A drone's rotor has two loose blades held between a lower hub and an upper cap. You have the cap. Measure from the rotor axis, with z = 0 on the arm's upper face.

The lower hub's plate has its top at z = 4.3 and its underside at 3.1, with 1.85 mm holes through it at x = ±6. A 4 mm post in its middle rises to z = 6.6 and takes a 1.4 mm screw with a 2.7 mm head, 1.1 high. The blade roots are 6 mm wide and 3 mm thick, with 3 mm holes at x = ±6, and lie between z = 4.4 and 7.4. They must swing freely by about 120° each way.

At 9,400 rpm each blade pulls outward with about 0.4 g x 31 mm x (984 rad/s)² = 12 N. Folded, the rotor passes under the body, so stay below z = 10. Blades hit furniture. Make 800,000 a year.

The blades' pull and their knocks go through the pins, so I want a tough plastic that also slides well: nylon, moulded with the pins in one piece.

Each pin is 2.8 mm thick through the blade and steps down to 1.7 mm to enter the lower hub. Held at both ends, it doesn't bend like a peg. If the tip takes half the pull, it sees 6 N / 2.27 mm² = 2.6 MPa in shear.

The screw must not pinch the blades. A boss in the middle comes down to z = 6.6 and lands on the hub's post, which leaves 3.2 mm for roots of 3 mm however hard the screw is driven.

The plate is 19 x 6.6 mm with round ends and reaches z = 9.7. Pockets 1.2 mm deep leave ribs and a 1 mm floor, so it cools evenly. The screw's head sits in a 3 mm well, below the top.

The model, in FreeCAD:

```python
"""Hub cap."""

import math
import FreeCAD as App
import Part
from FreeCAD import Vector

CLEAR = 1.6
HUB_PLATE = 3.1
HUB_FLOOR = 4.3
HUB_CEILING = 7.5
HUB_TOP = 9.7
HUB_LONG, HUB_WIDE, HUB_POST, HUB_POST_TOP, HUB_WELL, HUB_WELL_FLOOR = 19, 6.6, 4, 6.6, 3, 7.7
BLADE_AT = 6
BLADE_PIN = 2.8
PIN_TIP = 1.7


def block(long, wide, z0, z1, x=0):
    """A box centred on (x, 0), from z0 up to z1."""
    return Part.makeBox(long, wide, z1 - z0, Vector(x - long / 2, -wide / 2, z0))


def peg(at, d, z0, z1):
    """A round post or hole; one that is deeper than 3 has draft."""
    height = abs(z1 - z0)
    base = Vector(*at, z0)
    direction = Vector(0, 0, z1 - z0)
    if height > 3:
        tip = d / 2 - height * math.tan(math.radians(0.7))
        return Part.makeCone(d / 2, tip, height, base, direction)
    return Part.makeCylinder(d / 2, height, base, direction)


def hub_plate(z0, z1, less=0):
    """The hub's outline, drawn in by less, from z0 up to z1."""
    plate = block(HUB_LONG - 2 * less, HUB_WIDE - 2 * less, z0, z1)
    corners = [e for e in plate.Edges if e.BoundBox.ZLength > (z1 - z0) / 2]
    return plate.makeFillet(3 - less, corners)


def make_hub_cap():
    floor = HUB_TOP - 1.2
    ribs = [
        block(HUB_LONG, 0.9, floor, HUB_TOP),
        Part.makeCylinder(HUB_WELL / 2 + 0.9, HUB_TOP - floor, Vector(0, 0, floor)),
    ]
    for side in (1, -1):
        ribs.append(block(0.9, HUB_WIDE, floor, HUB_TOP, side * (BLADE_AT - 0.5)))
    pockets = hub_plate(floor, HUB_TOP, 0.95).cut(ribs[0].multiFuse(ribs[1:]))

    top = hub_plate(HUB_CEILING + 1, HUB_TOP, 0.2)
    rim = [e for e in top.Edges if abs(e.CenterOfMass.z - HUB_TOP) < 1e-4]
    top = top.makeFillet(0.45, rim)
    cap = hub_plate(HUB_CEILING, HUB_CEILING + 1).fuse(top).cut(pockets)

    pegs = [peg((0, 0), HUB_POST, HUB_CEILING, HUB_POST_TOP)]
    for side in (1, -1):
        pegs.append(peg((side * BLADE_AT, 0), BLADE_PIN, HUB_CEILING, HUB_FLOOR))
        pegs.append(peg((side * BLADE_AT, 0), PIN_TIP, HUB_FLOOR, HUB_PLATE + 0.1))
    cap = cap.multiFuse(pegs)

    cap = cap.cut(peg((0, 0), HUB_WELL, HUB_WELL_FLOOR, HUB_TOP))
    cap = cap.cut(peg((0, 0), CLEAR, HUB_POST_TOP, HUB_WELL_FLOOR))
    return cap.removeSplitter()


result = make_hub_cap()
Part.show(result)
```
